- 300 a year, two per robot: one at each end of the rod that drives a palletizing robot's forearm.
- The rod's middle plane is the datum. The fork's lugs lie from 31 to 60 on each side, with 40 mm honed bores in line.
- The rod turns on two tapered bearings of 30 mm bore. Their inner rings, with shims between, reach 19 each way.
- Lip seals run on a 40 mm diameter, from 19.5 to 26.5 on each side. On the near side a loose sleeve, 40 outside and 30 inside, fills the space from 19 to 58.5.
- The far end plate's spigot reaches in to 58; the near one presses on the sleeve. Each has one central M10 screw.
- The near plate must clamp sleeve, rings and shims together.
- Load: about 17 kN standing, 67 kN at the drive's peak. The pin must slide out for service.

I treat the pin as a beam on the two lugs. At the drive's peak each bearing passes on 33.5 kN, about 30 mm from the middle of its lug. The 30 mm section then sees 33,500 × 30 / 2,651 mm³ = 380 MPa. Normalised C45 yields at about 300 MPa, so the pin is turned from tempered 42CrMo4.

It has two diameters. The far part is 39.96, so it slides in the 40 mm bore. It ends in a shoulder at 19, against which the bearing rings are clamped. The rest is 30, to carry the rings and the sleeve.

The near end stops at 56.5, which is 2 mm short of the end plate's spigot. The screw therefore tightens the stack and not the pin's own end. Both ends are tapped M10, 20 deep.

The far part also serves as the seal's running surface, so that band is induction-hardened, and both diameters are ground.

The corner at the foot of the shoulder has a smooth radius of 0.8 mm. No grinding wheel cuts it sharp, and at the drive's peak the bending there is 33,500 × 26.5 / 2,651 mm³ = 335 MPa before the notch multiplies it, so a crack could start from a sharp corner. The radius still clears the 1 mm rounding of the bearing ring, which therefore seats flat on the shoulder.

The model, in build123d:

```python
"""Fork pin."""

import math
from collections import namedtuple
from build123d import *

LEAD_IN = 0.8  # chamfer at the mouth of each seat
PLAY = 0.04  # off the diameter of a spigot or sliding journal
DRILL_POINT = 118
PITCH = {3: 0.5, 4: 0.7, 5: 0.8, 6: 1, 8: 1.25, 10: 1.5, 12: 1.75, 16: 2, 20: 2.5}  # ISO 261 coarse
Taper = namedtuple("Taper", "code bore od width cone cup grams")
EYE_BEARING = Taper(32006, 30, 55, 17, 17, 13, (56, 114))
Ring = namedtuple("Ring", "bore od width")
EYE_SEAL = Ring(40, 62, 7)
EYE_RIB = 2  # half the rib between a pair of cups; a pack of shims as thick stands between their cones
FORK_FACE = 60
CAP_SPIGOT = 2
PIN_ROUND = 0.8  # at the foot of the shoulder; clears the bearing ring's own rounding of 1


def outline(*corners):
    """A face through corners (x, y); a third number rounds that corner."""
    points = [Vector(*c[:2]) for c in corners]
    ends = []
    for k, (corner, here) in enumerate(zip(corners, points)):
        if len(corner) < 3 or not corner[2]:
            ends.append((here, None, here))
            continue
        back, on = (points[k - 1] - here).normalized(), (points[(k + 1) % len(points)] - here).normalized()
        half = math.radians(back.get_angle(on)) / 2
        run = corner[2] / math.tan(half)
        ends.append((here + back * run, here + (back + on).normalized() * (corner[2] / math.sin(half) - corner[2]), here + on * run))
    edges = []
    for (start, crown, end), following in zip(ends, ends[1:] + ends[:1]):
        if crown is not None:
            edges.append(Edge.make_three_point_arc(start, crown, end))
        if (following[0] - end).length > 1e-6:
            edges.append(Edge.make_line(end, following[0]))
    face = Face(Wire(edges))
    return face if face.normal_at().Z > 0 else -face


def turned(*profile):
    """A body of revolution about z through corners (radius, z)."""
    return Solid.revolve(Plane.XZ * outline(*profile), 360, Axis.Z)


def facing(at, out):
    """The place whose z axis points out of a face."""
    return Plane(origin=at, z_dir=out).location


UP = (0, 0, 1)
DOWN = (0, 0, -1)
Drilling = namedtuple("Drilling", "at out d depth tap thread pitch sink ream", defaults=(0, 0, 0, 0, 0))


def tapped(at, out, size, thread, pitch=0):
    pitch = pitch or PITCH[size]
    return Drilling(at, out, round(size - pitch + 0.01, 1), thread + 3 * pitch, size, thread, pitch)


def drillings(holes):
    """The metal that drills, taps and reamers take out."""
    bodies = []
    for hole in holes:
        wide, radius = (hole.tap or hole.ream or hole.d) / 2, hole.d / 2
        mouth = max(hole.sink / 2, wide)
        profile = [(0, 0.5), (mouth, 0.5), *([(mouth, 0), (wide, wide - mouth)] if mouth > wide else [])]
        profile += [(wide, -(hole.thread or hole.depth)), (radius, -(hole.thread or hole.depth)), (radius, -hole.depth)]
        point = (0, -hole.depth - radius / math.tan(math.radians(DRILL_POINT / 2)))
        bodies.append(facing(hole.at, hole.out) * turned(*dict.fromkeys(profile), point))
    return bodies


FORK_PIN_D = EYE_SEAL.bore
Step = namedtuple("Step", "d end how cone", defaults=("", 0))
Turning = namedtuple("Turning", "start outer inner holes edge", defaults=((), (), LEAD_IN))


def stepped(start, steps, edge, side=1):
    """The corners (radius, z) of an outer (side 1) or inner (side -1) outline; edges that stand out are chamfered."""
    corners, ends = [], [(step.d / 2, (step.cone or step.d) / 2) for step in steps]
    for k, (step, (first, last)) in enumerate(zip(steps, ends)):
        open_before = first and (k == 0 or side * (first - ends[k - 1][1]) > 2 * edge)
        open_after = last and not step.cone and (k == len(steps) - 1 or side * (last - ends[k + 1][0]) > 2 * edge)
        corners += [(first - side * edge, start), (first, start + edge)] if open_before else [(first, start)]
        corners += [(last, step.end - edge), (last - side * edge, step.end)] if open_after else [(last, step.end)]
        start = step.end
    return [corner for corner, before in zip(corners, [None, *corners]) if corner != before]


EYE_SPAN = EYE_RIB + EYE_BEARING.width
FORK_INSIDE = FORK_FACE - CAP_SPIGOT
FORK_TAIL = FORK_INSIDE - 1.5  # the pin ends short, so that its screw clamps sleeve, cones and shims on its shoulder, and not the rollers
FORK_PIN = Turning(-FORK_INSIDE, (Step(FORK_PIN_D - PLAY, -EYE_SPAN, "ground"), Step(EYE_BEARING.bore, FORK_TAIL, "ground")), (),
                   [tapped((0, 0, -FORK_INSIDE), DOWN, 10, 20), tapped((0, 0, FORK_TAIL), UP, 10, 20)])
shape = FORK_PIN
cuts = ()

with BuildPart() as piece:
    with BuildSketch(Plane.XZ):
        bore = stepped(shape.start, shape.inner or [Step(0, shape.outer[-1].end)], shape.edge, -1)
        with BuildLine():
            Polyline(*stepped(shape.start, shape.outer, shape.edge), *reversed(bore), close=True)
        make_face()
    revolve(axis=Axis.Z)
    at_shoulder = piece.edges().filter_by(GeomType.CIRCLE).filter_by_position(Axis.Z, -EYE_SPAN - 0.1, -EYE_SPAN + 0.1)
    fillet(at_shoulder.sort_by(SortBy.RADIUS)[0], PIN_ROUND)
    for tools in (drillings(shape.holes), list(cuts)):
        if tools:
            add(tools, mode=Mode.SUBTRACT)

result = piece.part
```
